In a robot vacuum's dust bin, air leaves through a pleated filter cartridge. Dust must not slip round the cartridge into the fan.
- Cartridge frame: 72 x 39 mm, with an open face of 66 x 33.4 mm in its middle.
- Bin wall behind it: flat, with an outlet of 63 x 27 mm that lies inside the outline of that open face.
- The bin's lid wedges the cartridge toward the wall and leaves 1.4 mm between frame and wall. Moulding tolerances shift this by a few tenths.
- The air flows from cartridge to wall.
- Users change the cartridge, and the seal should go with it.
- Needed: 50,000 a year, besides spare filters.

A gap that varies by tenths calls for something soft, and a flat frame of foam is the cheapest form of it. It is cut from the roll on a steel-rule die, with no mould.

The outline copies the cartridge's frame: 72 x 39 mm outside and 66 x 33.4 mm inside. The border is 3 mm at the ends and 2.8 mm along the top and bottom. It leaves the cartridge's open face free, and it lands on solid wall all round the outlet.

The free thickness is 2 mm. Squeezed to 1.4 mm, it gives up 30 percent. That leaves foam in hand if the gap opens by a few tenths, and stays soft enough for the lid's wedge to close. The fan's suction pulls the cartridge the same way and helps the seal.

It is glued to the cartridge, so every new filter brings a fresh one.

CAD program (CadQuery, mm):

```python
"""Filter seal."""

import cadquery as cq

FILTER_SEAL = 2, 1.4  # free and squeezed

FILTER = 10, 72, 39  # depth, width, height

thickness = FILTER_SEAL[0]

result = (
    cq.Workplane("XY")
    .rect(*FILTER[1:])
    .rect(FILTER[1] - 6, FILTER[2] - 5.6)
    .extrude(thickness)
)
```
